Each wire of a data jack is joined by a metal piece that cuts through its insulation and grips the copper, without stripping. Distances run from the underside of a 0.8 mm board, where a 0.75 mm hole takes the piece; it must stand there unaided until soldered. A plastic block is then pressed over it. The block's slit is at least 0.55 mm thick, 3.35 mm wide at the board, 3.25 at 5.6 mm, and 2.9 at 9.15 mm, where the wire's slot has its floor. The block ends at 13.65 mm, and the wire comes in from that end, across the slit. Wires are solid, 0.40 to 0.57 mm copper, 0.75 to 1.1 mm over the insulation, and carry 1.5 A. The tool strikes with up to 150 N, partly through this piece. The next one stands in line with it, 3.81 mm away between centres. Eight go in a jack, 16,000,000 a year.

A flat fork does the whole job and needs no bends, so it is stamped from 0.4 mm spring-temper phosphor bronze, then plated with nickel and tin.

The slot is 0.32 mm wide, under the thinnest copper and 0.8 of the strip's thickness, which a punch can still stand. A 1.4 mm mouth leads the wire in and parts the insulation. The slot widens to a 0.6 mm round relief at its root. The tines taper from the 3.2 mm foot to 2 mm over both, so bending spreads along them. I estimate 14 N on the thickest wire: 14 x 4.85 / (0.4 x 1.3² / 6) = 600 MPa at the root. Each tine moves 0.13 mm, and the slit leaves 0.16 mm.

The 0.7 mm wide tail measures 0.81 mm over its corners, so it grips the 0.75 mm hole. Square shoulders take the tool's push to the board, and claws 3.38 mm across bite the slit's ends.

The model, in CadQuery:

```python
"""IDC blade."""

import cadquery as cq

PLAY = 0.1
ROOM = 0.2
TAIL_L = 1.1
BLADE_T, BLADE_W, BLADE_L, FOOT_L, TINES_W, BLADE_TAIL_W = 0.4, 3.2, 12.4, 5.6, 2, 0.7
CLAW_W, CLAW_AT, CLAW_L = 3.38, 2.8, 0.8  # claws on the foot that bite into the ends of the slit
FORK_SLOT, FORK_L, FORK_MOUTH, FORK_LEAD, RELIEF_D, RELIEF_L = 0.32, 7.6, 1.4, 1.1, 0.6, 3


def mirrored(half):
    """A closed outline from its right half."""
    return half + [(-u, v) for u, v in reversed(half)]


def blade_outline():
    """The blank without its fork: the tail along -y from the shoulders, the foot with its claws, and tines that taper to BLADE_L."""
    tail, half, claw = BLADE_TAIL_W / 2, BLADE_W / 2, CLAW_W / 2
    return mirrored([(tail / 2, -TAIL_L), (tail, tail - TAIL_L), (tail, 0), (half, 0), (half, CLAW_AT - PLAY), (claw, CLAW_AT), (claw, CLAW_AT + ROOM),
                     (half, CLAW_AT + CLAW_L), (half, FOOT_L), (TINES_W / 2, BLADE_L)])


def fork_outline():
    """The bevelled mouth that parts the insulation, and the slot that bites the conductor and then widens to its relief."""
    slot, mouth, root = FORK_SLOT / 2, FORK_MOUTH / 2, BLADE_L - FORK_L
    return mirrored([(RELIEF_D / 2, root), (slot, root + RELIEF_L), (slot, BLADE_L - FORK_LEAD), (mouth, BLADE_L), (mouth, BLADE_L + BLADE_T)])


blank = cq.Workplane("XY").polyline(blade_outline()).close().extrude(BLADE_T / 2, both=True)
fork = cq.Workplane("XY").polyline(fork_outline()).close().extrude(BLADE_T, both=True)
relief = cq.Workplane("XY").moveTo(0, BLADE_L - FORK_L).circle(RELIEF_D / 2).extrude(BLADE_T, both=True)

result = blank.cut(fork).cut(relief)
```
